- Turns the water drawn through a pool cleaner into the rocking of two levers, which must move in opposition by about 3° each way.
- Datum: x along the axis from the middle.
- Runs in two ball bearings, 12 mm bore and 8 wide, at x = ±54 to ±62.
- Its chamber has a radius of 44 and ends at x = ±27.5. The axis leaves through 30.4 mm holes in walls 2.5 thick; little water should leak there.
- Each lever is 60 mm long and ends in a pair of rollers at x = 33.6 to 42.6 on its side, with 22.2 mm between their faces.
- Water enters through a 28 × 16 opening, 34 mm to one side of the axis: 1.07 kg/s at 2.5 m/s normally, 0.84 kg/s at 1.97 m/s at the least. It carries leaves and gravel up to 8 mm.
- Walking takes 0.027 N m at 240 rpm. A jam puts 42 N on a roller pair.
- 20,000 a year, running wet without grease.

At the lowest flow the jet gives 0.84 × (1.97 − 0.85) × 0.034 = 0.032 N m at 240 rpm, enough for the 0.027 needed. A plain paddle wheel will therefore do, and its open pockets pass gravel.

Eight vanes stand between two discs of 84 mm, which leaves 2 mm to the chamber. A 60 mm lever rocks 3.1° with a throw of 3.2 mm, so each side carries a 22 mm eccentric with that offset, half a turn from the other. Journals of 12 mm take the bearings against shoulders at x = ±54.

Everything is one acetal moulding, so the eccentrics cannot slip out of phase, and they run wet against the rollers. Each mould half forms one eccentric and journal, and four slides draw the pockets between the vanes. The hub is bored from both ends, and a crescent is cored out of each eccentric, to avoid thick sections.

A raised ring on each disc runs 0.6 mm from the chamber's wall, outside the shaft hole, and limits the leak.

CAD program (CadQuery, mm):

```python
"""Main turbine. Along x, with the eccentric at +x up (+z) and the one at -x down."""

import math
import cadquery as cq

PIN_DRAFT = 0.55
WALL = 2.5
CHAMBER_X = 27.5
TURBINE_R, TURBINE_X, VANES, HUB_D = 42, 26, 8, 12.6
THROW, ECCENTRIC_D, ECCENTRIC_X, SEAL_R = 3.2, 22, 49.5, 17.3
BEARING_BORE = 12
BEARING_W = 8
BEARING_X = 54


def tan(angle):
    return math.tan(math.radians(angle))


def tapered(d, start, end, draft=PIN_DRAFT, z=0.0):
    """A round post along x, of diameter d at x = start, narrowing by the draft to x = end."""
    height = abs(end - start)
    return cq.Workplane(
        obj=cq.Solid.makeCone(
            d / 2, d / 2 - height * tan(draft), height, cq.Vector(start, 0, z), cq.Vector(end - start, 0, 0)
        )
    )


inner, end = TURBINE_X - WALL, BEARING_X + BEARING_W

turbine = cq.Workplane("YZ").circle(HUB_D / 2).extrude(inner, both=True)

for way in (-1, 1):
    disc = (
        cq.Workplane("XY")
        .polyline([
            (way * (inner - 0.7), 0),
            (way * (inner + 0.3), TURBINE_R),
            (way * TURBINE_X, TURBINE_R),
            (way * TURBINE_X, 0),
        ])
        .close()
        .revolve(360, (0, 0, 0), (1, 0, 0))
    )
    # This ring runs close to the chamber's wall, so that little water comes in round the eccentric
    ring = tapered(2 * SEAL_R + 1.6, way * TURBINE_X, way * (CHAMBER_X - 0.6), 5).cut(
        tapered(2 * SEAL_R - 1.6, way * TURBINE_X, way * CHAMBER_X, -5)
    )
    eccentric = tapered(ECCENTRIC_D + 0.22, way * TURBINE_X, way * ECCENTRIC_X, z=way * THROW)
    turbine = turbine.union(disc).union(ring).union(eccentric)

    along = (way * ECCENTRIC_X, way * TURBINE_X)
    depth = ECCENTRIC_X - TURBINE_X
    narrowing = 2 * depth * tan(PIN_DRAFT)
    half = (
        cq.Workplane("YZ", origin=(along[0], 0, way * (20 - 0.7) / 2))
        .rect(24, 20.7)
        .workplane(offset=-way * depth)
        .rect(24 - narrowing, 20.7 - narrowing)
        .loft(ruled=True)
    )
    crescent = (
        tapered(ECCENTRIC_D - 3.8, *along, z=way * THROW)
        .cut(tapered(13.4, *along, -PIN_DRAFT))
        .intersect(half)
    )
    turbine = turbine.cut(crescent)

    journal = (
        cq.Workplane("YZ", origin=(way * BEARING_X, 0, 0))
        .circle((BEARING_BORE + 0.04) / 2)
        .extrude(way * (BEARING_W - 0.6))
    )
    turbine = (
        turbine.union(tapered(13.35, way * ECCENTRIC_X, way * BEARING_X, 1.2))
        .union(journal)
        .union(tapered(BEARING_BORE + 0.04, way * (end - 0.6), way * end, 30))
    )

vane = (
    cq.Workplane("YZ")
    .polyline([(-1.4, 4), (1.4, 4), (0.9, TURBINE_R - 0.5), (-0.9, TURBINE_R - 0.5)])
    .close()
    .extrude(inner + 1, both=True)
    .edges("|X")
    .edges(">Z")
    .fillet(0.8)
)
for k in range(VANES):
    turbine = turbine.union(vane.rotate((0, 0, 0), (1, 0, 0), 360 * k / VANES))

for way in (-1, 1):
    turbine = turbine.cut(tapered(9, way * end, way * 1.3))

result = turbine
```
